Needed: 3,000 a year of the part that keeps a robot forearm's main bearing in its aluminium housing. The crossed roller bearing (100 x 140 x 16 mm) is slid in from the rear through a 156 mm gear room, and its outer ring then stands 0.15 mm proud of the room's floor; taking that ring's rear face as zero, there are 20 mm of free depth behind it, and the bearing's inner ring, up to 113 mm across, turns with the forearm. The part must clamp the outer ring against a thrust of about 1 kN and a tilting moment of 310 Nm at rest, or twice that when the arm accelerates, and it runs in gear oil.

A plain flat ring does this, laser-cut from 3 mm S355. It is tumbled, because a burr would end up in the oil, and needs no coating beyond oil.

The outside is 155 mm, which drops into the 156 mm room. The bore is 128 mm, so the ring covers 6 mm of the bearing's outer ring all round and stays more than 7 mm clear of the turning inner ring.

The screws must fit between the bearing at 140 mm and the room's wall at 156 mm. That leaves room for M3 only, on a 147 mm circle, so I use twelve of them. At 620 Nm the bearing's push at the most loaded one is 4 × 620 / (12 × 0.14) = 1.5 kN, and the thrust adds 0.1 kN. The ring is a lever, though: its rim rests on the room's floor, 4 mm outside the screws and 7.5 mm outside the bearing's edge, so the screw carries 1.6 × 7.5 / 4 = 3 kN. That is 600 MPa on its 5 mm², which a class 12.9 screw carries.

The ring touches the bearing before it touches the housing. The 0.15 mm makes sure that the screws clamp the bearing first. It doesn't stay open at the rim: about 0.3 kN a screw tips the 3 mm ring until it meets the casting, and of any further force about half goes to the bearing. The screws are therefore tightened to 3.5 kN each, which leaves about 2 kN a screw on the bearing, against the 1.6 kN that pushes back.

The model, in FreeCAD:

```python
"""J4 retainer."""

import math

import FreeCAD as App
import Part
from FreeCAD import Vector


def polar(r, angle, centre=(0, 0)):
    return (centre[0] + r * math.cos(math.radians(angle)), centre[1] + r * math.sin(math.radians(angle)))


def ring(d, count, start=0, centre=(0, 0)):
    return [polar(d / 2, start + 360 * k / count, centre) for k in range(count)]


CLEAR = {3: 3.4, 4: 4.5, 5: 5.5, 6: 6.6, 8: 9, 10: 11, 12: 13.5, 16: 18}
HEAVY_SHEET = 3
D = 155
BORE = 128
SCREWS = ring(147, 12, 15)

plate = Part.makeCylinder(D / 2, HEAVY_SHEET)
holes = [Part.makeCylinder(BORE / 2, HEAVY_SHEET)]
for x, y in SCREWS:
    holes.append(Part.makeCylinder(CLEAR[3] / 2, HEAVY_SHEET, Vector(x, y, 0)))
plate = plate.cut(holes)

result = plate
Part.show(result)
```
